We need the lower half of a drone's hull, 100 a year, IP43. It must drain, let warm air out aft and leave the plate above it open to cooling air.

Datum: craft's middle at the seam, z up, y aft. The upper hull, 1.3 thick, has half widths of 57 at y 0, 61 at ±32, 73 at ±54, 80 at ±73, 68 at ±90, 54 at ±106, 38 at ±122, 26 at ±134. The plate, ending at y ±128, bottoms at z -13.5. Its half widths are 51 at y 0, 54 at ±30, 73 at ±73, 54 at ±97 and 23 at its ends.

Arm tubes of 20 with O-rings of 2 run at z 0 from (±225, ±198), inward at 35° to x. Their clamps' screw heads lie 203 and 236 along, 12.5 either side. The O-rings lie 187.5 along, half of each in the upper hull's half collars, which are 27 across and begin at 184. Leg necks, 10 wide and down to z -12, leave at y 0; their heads lie at x ±39 and ±47.

M2.5 screws: (±38, -106), (±20, 121), (±52, ±35). M3: (±43.5, ±24), (±43.5, 102), (±28, -100), (±19, -121).

Sintered PA12 forms this thin curved tub with its half collars in one piece, without a mould. The wall is 1.3 and the floor 2, because M3 screws clamp the floor against the plate. A large window leaves most of the plate bare for cooling.

A lip 1 thick rises 2.5 inside the upper hull along the flanks and turns spray away. The O-ring grooves end 1.6 from the tubes, which squeezes the 2 mm cord by 20 %.

Two sintered halves shrink unequally over the 227 between nose and tail screws. Those four holes are therefore slots 3.6 long, which give an M2.5 screw 0.55 each way. M3 holes are 3.6, and heads get openings 6.6 wide.

Warm air leaves by 13 tail slots, 0.9 wide, behind a baffle 10 high. At nose and tail, water runs under the plate through a channel 16 by 0.8 into the window. Neither opening passes a 1 mm wire.

The part in FreeCAD (millimetres):

```python
"""Lower shell."""

import math
import FreeCAD as App
import Part
from FreeCAD import Vector

MOTOR_X, MOTOR_Y = 225, 198
ARM_ANGLE = 35
ARM_D = 20
CORNERS = [(-1, -1), (1, -1), (-1, 1), (1, 1)]  # front right, front left, rear right, rear left
SIDES = (-1, 1)
PLATE_T, FRAME_HALF = 1.5, 12
KEEL_Z = -FRAME_HALF - PLATE_T
CLAMP_STATIONS = (203, 236)
CLAMP_SCREW = 12.5
SPACER_X = 43.5
SPACER_Y = 24
M25_COARSE, M3_COARSE = 3.1, 3.6  # ISO 273 coarse, where a long pattern of holes meets a sintered piece
PRINT_PLAY, HEAD_ROOM = 0.25, 6.6  # the second clears an M3 button head
SHELL_ROWS = [(-134, 26, 6, 12, 7, 0.5), (-122, 38, 9, 18, 10, 0.5), (-106, 54, 15, 22, 12, 1), (-90, 68, 20, 24, 13, 1.5), (-73, 80, 20, 27, 15, 6), (-54, 73, 22, 31, 18, 10),
              (-32, 61, 24, 34, 21, 11), (0, 57, 25, 35, 22, 10), (32, 61, 24, 33, 20, 7), (54, 73, 22, 29, 17, 4), (73, 80, 20, 25, 14, 2), (90, 68, 20, 23, 13, 0.5),
              (106, 54, 17, 22, 12, 0.5), (122, 38, 14, 18, 10, 0.5), (134, 26, 9, 12, 7, 0.5)]
SHELL_END = SHELL_ROWS[-1][0]
SHELL_WALL, FLOOR_T, LIP_T, LIP_H, LIP_L, LIP_PLAY = 1.3, 2, 1, 2.5, 126, 0.5
BELLY_Z, SHELL_TUCK = KEEL_Z - FLOOR_T, 2.5
FLOOR_WINDOW = [(18, 116), (21, 88), (45, 88), (53, 99), (73, 71), (45, 46), (36, 32), (36, 22), (32, 14)]  # a quarter of it
COLLAR_D, COLLAR_AT, COLLAR_LENGTH, SEAL_AT, SEAL_CORD = 27, 184, 12, 187.5, 2
SEAL_DEPTH, SEAL_W = 0.8 * SEAL_CORD, 1.4 * SEAL_CORD  # grooves of the O-rings
NOSE_POST = (38, -106)
TAIL_POST = (20, 121)
WAIST_POST = (52, 35)
POST_SLOT_L = 3.6  # at nose and tail the lower shell's screw holes are slots along the craft, which take up the two shells' unlike shrinkage
TAIL_SLOTS, TAIL_SLOT_PITCH, TAIL_SLOT_W = 13, 2.4, 0.9  # air outlet, too narrow for a 1 mm wire
BAFFLE_Y, BAFFLE_W, BAFFLE_T, BAFFLE_H = 129.3, 36, 1, 10  # keeps spray from the tail's slots off compass and radio
WEEP_W, WEEP_H, WEEP_END = 16, 0.8, 130.5  # at nose and tail a channel under the lower plate drains the hull into the floor's window, too low for a 1 mm wire
TONGUE_X, TONGUE_W, TONGUE_SCREWS = 35.5, 10, (39, 47)
BAY_REAR_Y = 102
HANGER_BOLTS = [(28, -100), (19, -121)]


def polar(r, angle):
    return r * math.cos(math.radians(angle)), r * math.sin(math.radians(angle))


def four(x, y):
    return [(i * x, j * y) for i, j in CORNERS]


def both_sides(half):
    """A closed outline from its +x half."""
    return half + [(-x, y) for x, y in reversed(half)]


def all_round(quarter):
    """A closed outline from its +x, +y quarter."""
    return both_sides(quarter + [(x, -y) for x, y in reversed(quarter) if y])


def posts(d, points, z0, z1):
    """Upright pins or holes."""
    return [Part.makeCylinder(d / 2, z1 - z0, Vector(x, y, z0)) for x, y in points]


def block(xs, ys, zs):
    low, high = zip(*(sorted(span) for span in (xs, ys, zs)))
    return Part.makeBox(*(b - a for a, b in zip(low, high)), Vector(*low))


def pad(width, length, r, z0, z1):
    """A rectangle with round corners, from z0 to z1."""
    x, y = width / 2, length / 2
    return prism([(-x, -y), (x, -y), (x, y), (-x, y)], r, z0, z1)


def prism(points, r, z0, z1):
    """A polygon with round corners, from z0 to z1."""
    points = [Vector(x, y, z0) for x, y in points]
    corners = []
    for a, p, b in zip(points[-1:] + points[:-1], points, points[1:] + points[:1]):
        u, v = (a - p).normalize(), (b - p).normalize()
        half = u.getAngle(v) / 2
        reach = r / math.tan(half)
        middle = p + (u + v).normalize() * (r / math.sin(half) - r)
        corners.append((p + u * reach, middle, p + v * reach))
    edges = []
    for corner, following in zip(corners, corners[1:] + corners[:1]):
        edges.append(Part.Arc(*corner).toShape())
        edges.append(Part.LineSegment(corner[2], following[0]).toShape())
    return Part.Face(Part.Wire(edges)).extrude(Vector(0, 0, z1 - z0))


def slot(length, width, x, y, z0, z1):
    """An upright slot along y."""
    r, h = width / 2, (length - width) / 2
    a, b = Vector(x + r, y - h, z0), Vector(x + r, y + h, z0)
    c, d = Vector(x - r, y + h, z0), Vector(x - r, y - h, z0)
    outline = Part.Wire([
        Part.LineSegment(a, b).toShape(),
        Part.Arc(b, Vector(x, y + h + r, z0), c).toShape(),
        Part.LineSegment(c, d).toShape(),
        Part.Arc(d, Vector(x, y - h - r, z0), a).toShape(),
    ])
    return Part.Face(outline).extrude(Vector(0, 0, z1 - z0))


def turned(profile, on):
    """A body of revolution about the x axis of a place, from (diameter, x) corners."""
    points = [Vector(x, d / 2, 0) for d, x in profile]
    face = Part.Face(Part.makePolygon(points + points[:1]))
    return face.revolve(Vector(0, 0, 0), Vector(1, 0, 0), 360).transformed(on.toMatrix())


def through(a, b):
    return -a / 2 + b, a / 2 + b


ARMS = [App.Placement(Vector(i * MOTOR_X, j * MOTOR_Y, 0),
                      App.Rotation(Vector(0, 0, 1), math.degrees(math.atan2(-j * polar(1, ARM_ANGLE)[1], -i * polar(1, ARM_ANGLE)[0])))) for i, j in CORNERS]
CLAMP_SCREWS = [(station, side * CLAMP_SCREW) for station in CLAMP_STATIONS for side in SIDES]
CLAMP_HOLES = [tuple(arm.multVec(Vector(x, y, 0)))[:2] for arm in ARMS for x, y in CLAMP_SCREWS]
SPACER_HOLES, BAY_HOLES = four(SPACER_X, SPACER_Y), [(side * SPACER_X, BAY_REAR_Y) for side in SIDES]
END_HOLES, WAIST_HOLES = both_sides([NOSE_POST, TAIL_POST]), four(*WAIST_POST)
HANGER_HOLES = both_sides(HANGER_BOLTS)


def evenly(rows, count, first, last):
    """Rows at even steps of their first number, on curves through the given ones that never overshoot."""
    rates = [[(v - u) / (b[0] - a[0]) for u, v in zip(a, b)] for a, b in zip(rows, rows[1:])]
    slopes = [rates[0], *([2 * p * q / (p + q) if p * q > 0 else 0 for p, q in zip(a, b)] for a, b in zip(rates, rates[1:])), rates[-1]]
    out = []
    for i in range(count):
        s = first + (last - first) * i / (count - 1)
        k = sum(row[0] <= s for row in rows[1:-1])
        h = rows[k + 1][0] - rows[k][0]
        t = (s - rows[k][0]) / h
        out.append([(1 + 2 * t) * (1 - t) ** 2 * a + t * (1 - t) ** 2 * h * p + t * t * (3 - 2 * t) * b + t * t * (t - 1) * h * q for a, b, p, q in zip(rows[k], rows[k + 1], slopes[k], slopes[k + 1])])
    return out


def shell_rows(inset, end):
    """The shells' rows from -end to end, drawn in by the inset square to the side."""
    rows = evenly(SHELL_ROWS, 29, -end, end)
    near = zip([rows[0], *rows], [*rows[1:], rows[-1]])
    return [(r[0], r[1] - inset * math.hypot(1, (b[1] - a[1]) / (b[0] - a[0])), *r[2:]) for r, (a, b) in zip(rows, near)]


def spline(points):
    curve = Part.BSplineCurve()
    curve.interpolate(Points=points, Parameters=[float(i) for i in range(len(points))])
    return curve.toShape()


def plan(inset, z):
    """The shells' outline at their seam, drawn in by the inset."""
    right = [Vector(half, y, z) for y, half, *_ in shell_rows(inset, SHELL_END - inset)]
    left = [Vector(-p.x, p.y, z) for p in reversed(right)]
    return Part.Wire([spline(right), Part.LineSegment(right[-1], left[0]).toShape(), spline(left), Part.LineSegment(left[-1], right[0]).toShape()])


def hull_body(*levels):
    """Through the plan at each (inset, height)."""
    return Part.makeLoft([plan(inset, z) for inset, z in levels], True, True)


def collars():
    profile = [(0, COLLAR_AT), (COLLAR_D - 2, COLLAR_AT), (COLLAR_D, COLLAR_AT + 1), (COLLAR_D, COLLAR_AT + COLLAR_LENGTH), (0, COLLAR_AT + COLLAR_LENGTH)]
    return [turned(profile, arm) for arm in ARMS]


def leg_ways(width):
    """Notches that follow the necks of the leg sockets."""
    neck = SHELL_ROWS[7][1] + 1
    return [block((side * (TONGUE_X - PRINT_PLAY), side * neck), through(width, 0), (-FRAME_HALF - PRINT_PLAY, FRAME_HALF)) for side in SIDES]


def arm_and_leg_ways():
    """Bores for the arms with the grooves of their O-rings, and notches for the leg sockets."""
    bore, groove, half = ARM_D + 2 * PRINT_PLAY, ARM_D + 2 * SEAL_DEPTH, SEAL_W / 2
    profile = [(0, COLLAR_AT - 4), (bore, COLLAR_AT - 4), (bore, SEAL_AT - half), (groove, SEAL_AT - half), (groove, SEAL_AT + half), (bore, SEAL_AT + half), (bore, CLAMP_STATIONS[0]), (0, CLAMP_STATIONS[0])]
    return [turned(profile, arm) for arm in ARMS] + leg_ways(TONGUE_W + 2 * PRINT_PLAY)


def make_lower_shell():
    outer, inner = SHELL_WALL + LIP_PLAY, SHELL_WALL + LIP_PLAY + LIP_T
    # rises inside the canopy's flanks and keeps spray out
    lip = hull_body((outer, -0.5), (outer, LIP_H)).common(block(through(2 * MOTOR_X, 0), through(LIP_L, 0), (-4, 4)))

    shell = hull_body((SHELL_TUCK, BELLY_Z), (0, BELLY_Z / 2), (0, 1))
    shell = shell.fuse(collars())
    shell = shell.cut(block(through(2 * MOTOR_X, 0), through(2 * MOTOR_Y, 0), (0, COLLAR_D)))
    shell = shell.fuse(lip)
    shell = shell.cut(hull_body((SHELL_TUCK + 0.6, KEEL_Z), (SHELL_WALL, BELLY_Z / 2), (SHELL_WALL, -3), (inner, -1), (inner, LIP_H + 1)))
    shell = shell.cut(prism(all_round(FLOOR_WINDOW), 2, BELLY_Z - 1, KEEL_Z + 0.1))
    shell = shell.fuse(block(through(BAFFLE_W, 0), through(BAFFLE_T, BAFFLE_Y), (KEEL_Z, KEEL_Z + BAFFLE_H)))
    shell = shell.cut(block(through(WEEP_W, 0), (-WEEP_END, WEEP_END), (KEEL_Z - WEEP_H, KEEL_Z)))

    shell = shell.cut(posts(M25_COARSE, WAIST_HOLES, BELLY_Z - 1, KEEL_Z + 1))
    shell = shell.cut([slot(POST_SLOT_L, M25_COARSE, x, y, BELLY_Z - 1, KEEL_Z + 1) for x, y in END_HOLES])
    shell = shell.cut(posts(M3_COARSE, SPACER_HOLES + BAY_HOLES + HANGER_HOLES, BELLY_Z - 1, KEEL_Z + 1))
    shell = shell.cut(posts(HEAD_ROOM, CLAMP_HOLES, BELLY_Z - 1, KEEL_Z))
    for side in SIDES:
        room = pad(TONGUE_SCREWS[1] - TONGUE_SCREWS[0] + HEAD_ROOM, HEAD_ROOM, 3, BELLY_Z - 1, KEEL_Z)
        shell = shell.cut(room.translated(Vector(side * sum(TONGUE_SCREWS) / 2, 0, 0)))

    outlet = []
    for k in range(TAIL_SLOTS):
        place = App.Placement(Vector((k - (TAIL_SLOTS - 1) / 2) * TAIL_SLOT_PITCH, 0, BELLY_Z / 2), App.Rotation(Vector(1, 0, 0), -90))
        outlet.append(pad(TAIL_SLOT_W, 7, 0.4, SHELL_END - 3, SHELL_END + 1).transformed(place.toMatrix()))
    shell = shell.cut(outlet)
    shell = shell.cut(arm_and_leg_ways())
    return shell.removeSplitter()


result = make_lower_shell()
Part.show(result)
```
